**Part:** the moving rod of a linear actuator, between its drive nut and the lever it pushes.

- **Datum:** the nut's flange face, on the axis; distances run forward.
- **Nut:** a plastic spigot, M22 x 1.5 and 32 mm long, with two opposite flutes 4 mm wide and 1 mm deep, in line with the lever's pin. The joint must not unscrew.
- **Lever's pin:** crosses the axis at 237 mm, in a bronze sleeve 13.05 mm across that is pressed through the rod.
- **Inside:** the lead screw's tip carries an 18 mm collar, which slides along the rod in front of the nut.
- **Outside:** a plastic guide of 24.2 mm bore and a 24 x 1 O-ring.
- **Front end:** closed by a plug that reaches 6 mm in and snaps home with a 19.3 mm bead, 3.15 to 3.6 mm from the end. The rod may reach 17 mm past the pin.
- **Loads:** 6000 N push, 4000 N pull; pins up to 529 mm apart.
- Light, wiped with wet cloths. 50,000 a year.

Guide and collar leave a tube of 24 mm outside and a bore just over 18 mm. I take 18.5 mm. In 6061-T6 it would buckle at about 25 kN even over the full 529 mm. It is drawn to size, sawn and anodised, which gives the O-ring a hard surface without turning the outside. Extruding alone holds the outside only to about ±0.25 mm, too coarse for the guide's 0.2 mm of play.

The nut's end is threaded M22 x 1.5, with relief to 37 mm deep. At the thread's root 1 mm of wall remains: 6000 N / 72 mm² = 83 MPa. Two dents, 3.5 mm from the end, press into the flutes and stop 0.2 mm above their floors. For that the first 6 mm must be bored plain to 22 mm: thread crests, at 20.4 mm across, would be driven 0.6 mm into the floors.

A 13 mm cross hole grips the sleeve. It is the weak spot: 38 MPa on average beside the hole, but an estimated peak of 216 MPa against a yield of 240, still to be pull-tested.

The rod ends 13.5 mm past the pin, so the plug stays 1 mm clear of the sleeve. A 19.4 mm groove holds the plug's bead.

The model, in OpenSCAD:

```openscad
// Push rod. z = 0 is the nut's flange face; forward is -z.

$fn = 96;

CLOSED = 347;
OVERRUN = 3;  // from where a limit switch opens to the hard stop
REAR_PIN = 55;
FRONT_PIN = REAR_PIN - CLOSED;
FRONT = -34;
ROD_D = 24;
ROD_L = 250.5;
SLEEVE_D = 13;
ROD_BORE = 18.5;
ROD_THREAD = 22;
SPIGOT_L = 32;
ROD_SOCKET = SPIGOT_L + 5;
DENT = 0.8;
DENT_R = 1.6;
DENT_X = 3.5;
GROOVE_D = ROD_BORE + 0.9;
GROOVE_X = 3;
GROOVE_W = 1.85;
NUT_L = 18;
NUT_X = FRONT - OVERRUN - NUT_L;
eps = 0.01;

// Revolves [height, diameter] steps about the z axis.
module spun(steps) {
    rotate_extrude()
        polygon(concat(
            [[0, steps[0][0]]],
            [for (s = steps) [s[1] / 2, s[0]]],
            [[0, steps[len(steps) - 1][0]]]
        ));
}

module cross_hole(d, z) {
    translate([0, 0, z])
        rotate([0, 90, 0])
            cylinder(d = d, h = ROD_D + 2, center = true);
}

module rod_blank() {
    difference() {
        spun([[-ROD_L, ROD_D - 0.6], [0.8 - ROD_L, ROD_D], [0, ROD_D]]);
        spun([[-ROD_L - eps, ROD_BORE], [-ROD_SOCKET, ROD_BORE],
              [-ROD_SOCKET, ROD_THREAD], [eps, ROD_THREAD]]);
        translate([0, 0, -ROD_L])
            spun([[GROOVE_X, GROOVE_D], [GROOVE_X + GROOVE_W, GROOVE_D]]);
        cross_hole(SLEEVE_D, FRONT_PIN - NUT_X);
    }
}

// A ball at each of the two dents.
module dent_balls(r) {
    for (a = [0, 180])
        rotate([0, 0, a])
            translate([ROD_D / 2 - DENT + DENT_R, 0, -DENT_X])
                sphere(r);
}

difference() {
    union() {
        intersection() {
            dent_balls(DENT_R + (ROD_D - ROD_THREAD) / 2);
            cylinder(r = ROD_D / 2 - 0.5, h = SPIGOT_L, center = true);
        }
        rod_blank();
    }
    dent_balls(DENT_R);
}
```
